One end of a gantry's bridge beam has to be closed, and the closure has to carry the arm that tows an energy chain. The beam is a welded steel tube, 200 wide and 300 high, wall 10, with outer corners of 20 mm radius.

Taking the middle of the tube's end as datum, the arm's 5 mm sheet lies flat on your outer face and is held by two M8 screws at 35 mm either side, 91 mm up. The chain hangs 170 mm out from that face; allow 150 N. There is no reaching inside the tube once it is closed. Indoor use. Forty a year.

Since no nut can be held inside the tube, the cap itself has to hold the thread. That sets its thickness: 10 mm of S235 gives an M8 screw 1.25 diameters of thread. The load is light, 150 N x 170 mm or about 26 N m.

The blank is laser-cut to 192 x 292 mm, so it stands back 4 mm from the tube's outline on every side. The weld lies in that step and needs no grinding flush. Its corners have a 16 mm radius, which keeps the step even round the tube's 20 mm corners.

The two holes at (±35, 91) are tapped after welding, so heat and spatter can't spoil them.

CAD program (build123d, mm):

```python
"""Bridge cap. Closes the right end and carries the X tow arm; the left end stays open."""

from build123d import *

PLATE = 20
TRAY_SHEET = 2
FOOT_Z = 65
COLUMN_L = 1860
CAP_Z = FOOT_Z + PLATE + COLUMN_L
BEAM_W = 200
BEAM_H = 300
SOLE_Z = CAP_Z + PLATE
RUNWAY_Z = SOLE_Z + PLATE + BEAM_H / 2
RUNWAY_TOP = RUNWAY_Z + BEAM_H / 2
BLOCK_H = 48
SEAT_T = 12
BRIDGE_CAP_T = 10
BRIDGE_WALL = 10
TRUCK_T = PLATE
X_RAIL_Z = RUNWAY_TOP + SEAT_T
BRIDGE_BOTTOM = X_RAIL_Z + BLOCK_H + TRUCK_T
BRIDGE_Z = BRIDGE_BOTTOM + BEAM_H / 2
CHAIN_H = 64
CHAIN_R = 125
X_TRAY_Z = 2225
Y_TRAY_Z = 2640
X_CHAIN_Z, Y_CHAIN_Z = (z + TRAY_SHEET + CHAIN_H / 2 + CHAIN_R for z in (X_TRAY_Z, Y_TRAY_Z))  # the bend's middle
X_TOW_Z, X_TOW_SCREWS = X_CHAIN_Z + CHAIN_R + CHAIN_H / 2, [(-35, 65), (35, 65)]
BRIDGE_CAP_HOLES = [(x, X_TOW_Z + z - BRIDGE_Z) for x, z in X_TOW_SCREWS]


def holes(points, d):
    """Through holes along z."""
    with Locations(*points):
        Hole(d / 2)


with BuildPart() as cap:
    with BuildSketch():
        RectangleRounded(BEAM_W - 8, BEAM_H - 8, 2 * BRIDGE_WALL - 4)  # stands back for the corner weld
    extrude(amount=BRIDGE_CAP_T)
    holes(BRIDGE_CAP_HOLES, 8)

result = cap.part
```
